Design one side wall of a box column, 30 a year. The column carries a cantilever beam on its front, held up by stays from its head.

- The wall fits between the front and back walls, from 19.05 to 567.3 mm behind the column's front face, and from 247.7 to 2,547.3 mm above the floor. All four edges are welded. The outer face lies flush with the edges of the front and back walls, the foot and the cap.
- Over the height of the beam's joint, from 1,560 to 2,098 mm above the floor, each side wall carries up to 34 kN of shear.
- A flat bundle of cables and one hose, 75 mm wide and 16 mm thick, leaves through this wall. Its centre is 280 mm behind the front face and 1,990 mm above the floor.
- The bundle runs in an oval rubber grommet made for a cut-out of 120 x 40 mm, long side level.

The wall is a flat S235 plate of 548 x 2,300 mm that slips between its neighbours.

The cable outlet lies at the height of the beam's joint, where the shear is highest. I therefore check the wall there. The slot takes 120 of the 548 mm, and the remaining 428 mm of 12.7 mm plate carry 34 kN at under 7 MPa. No rim or doubler is needed. Strength would allow thinner plate, but 12.7 mm stays flatter over 2.3 m of height when four long edges are welded.

The slot has full round ends, which suit the oval grommet and leave no corner for a crack to start. It lies level, so the cables leave side by side in the order they keep afterwards. Laser cutting makes outline and slot together. All four edges then get a bevel of 6 mm at 45 degrees on the outer face: back wall and cap close the box, so their seams can only be welded from outside, where flush square edges would leave no groove for the weld. The shear of 34 kN over 548 mm is 62 N per mm of seam, which even 3 mm of sound throat carries at 21 MPa.

The part in build123d (millimetres):

```python
"""Column right, drawn lying flat: x runs back from the column's front face, y up from the floor, and z outward through the plate."""

from build123d import *

T13 = 12.7
T19 = 19.05
BASE_H = 203.2
SEAT_T = 25.4
FOOT_Z = BASE_H + SEAT_T
COL_D = 580
COL_TOP = 2560
WALL_Z, WALL_TOP = FOOT_Z + T19, COL_TOP - T13
OUTLET_Y, OUTLET_Z, OUTLET_SIZE = 280, 1990, (120, 40)
BEVEL = 6  # at 45 degrees: the groove for the seams, which are welded from outside


def panel(xs, ys, mode=Mode.ADD):
    """A rectangle between two values on each axis of the sketch."""
    with Locations((sum(xs) / 2, sum(ys) / 2)):
        Rectangle(abs(xs[1] - xs[0]), abs(ys[1] - ys[0]), mode=mode)


with BuildPart() as wall:
    with BuildSketch():
        panel((T19, COL_D - T13), (WALL_Z, WALL_TOP))
        with Locations((OUTLET_Y, OUTLET_Z)):
            SlotOverall(*OUTLET_SIZE, mode=Mode.SUBTRACT)
    extrude(amount=T13)
    chamfer(wall.faces().sort_by(Axis.Z)[-1].outer_wire().edges(), BEVEL)  # the outline only, not the slot

result = wall.part
```
